- Ties together the lower edges of two upright side plates near the rear of a tracked robot.
- The plates' inner faces are 186 mm apart. Each is 2 mm thick and has two 3.4 mm holes for M3 screws, 20 mm apart on a horizontal line 35 mm above the floor.
- A wheel axle stands on each plate, 28 mm behind the middle of the hole pair. When a track jams it pulls the axle forward and 28° upward with 160 N, 34 mm outboard of the plate's outer face.
- Gearmotors hang above, from 57 mm over the floor. Stay at least 15 mm above the floor.
- Dry indoor use. 1,000 a year.

The upward part of the pull, 160 x sin 28° = 75 N, swings the plates' lower edges apart, and the forward part twists them about a vertical axis. A flat strip lying level resists both: tension along it, and bending in its own plane.

I take a laser-cut strip of 2 mm 5052-H32, 30 mm wide, with both ends folded up. Even if the whole 160 x 34 = 5.4 N m bends the strip in its plane, the stress is 5,440 / (2 x 30² / 6) = 18 MPa.

The end flanges are 16 mm high and put the holes 11 mm above the underside. A nut then sits on flat metal, clear of the bend. The underside comes to 24 mm above the floor and the flanges end at 40, well below the motors. Rounded upper corners, and edges deburred after cutting, leave nothing sharp for fingers.

CAD program (build123d, mm):

```python
"""Brace. z runs up from its underside, which lies 24 mm above the floor; x = 0 is the middle of each hole pair."""

from collections import namedtuple
from build123d import *

BASE = (Align.CENTER, Align.CENTER, Align.MIN)
Thread = namedtuple("Thread", "d pitch core clear")
M3 = Thread(3, 0.5, 2.5, 3.4)
SHEET, BEND_R = 2, 2
FRAME_WIDTH = 190
OUTSIDE_Y = FRAME_WIDTH / 2
INSIDE_Y = OUTSIDE_Y - SHEET
BRACE_WIDTH = 30
BRACE_HEIGHT, BRACE_ROUND = 16, 3
BRACE_SCREW_SPAN, BRACE_SCREW_H = 20, 11
BRACE_FLAT_Y = INSIDE_Y - SHEET - BEND_R


def bend_sketch(centre, quadrant):
    """The section of a 90 degree bend about its centre; quadrant says which way it lies."""
    with BuildSketch() as bend:
        with Locations(centre):
            Circle(BEND_R + SHEET)
            Circle(BEND_R, mode=Mode.SUBTRACT)
            Rectangle(BEND_R + 2 * SHEET, BEND_R + 2 * SHEET, align=quadrant, mode=Mode.INTERSECT)
    return bend.sketch


def brace_flange_sketch():
    """An end flange above its bend, in x and z."""
    with BuildSketch() as flange:
        with Locations((0, SHEET + BEND_R)):
            Rectangle(BRACE_WIDTH, BRACE_HEIGHT - SHEET - BEND_R, align=(Align.CENTER, Align.MIN))
        fillet(flange.vertices().group_by(Axis.Y)[-1], BRACE_ROUND)
        with Locations((-BRACE_SCREW_SPAN / 2, BRACE_SCREW_H), (BRACE_SCREW_SPAN / 2, BRACE_SCREW_H)):
            Circle(M3.clear / 2, mode=Mode.SUBTRACT)
    return flange.sketch


flange = brace_flange_sketch()
bend = bend_sketch((BRACE_FLAT_Y, SHEET + BEND_R), (Align.MIN, Align.MAX))
with BuildPart() as brace:
    extrude(Plane.XZ.offset(-INSIDE_Y) * flange, amount=SHEET, dir=(0, -1, 0))
    extrude(Plane.YZ * bend, amount=BRACE_WIDTH / 2, both=True)
    mirror(about=Plane.XZ)
    Box(BRACE_WIDTH, 2 * BRACE_FLAT_Y, SHEET, align=BASE)

result = brace.part
```
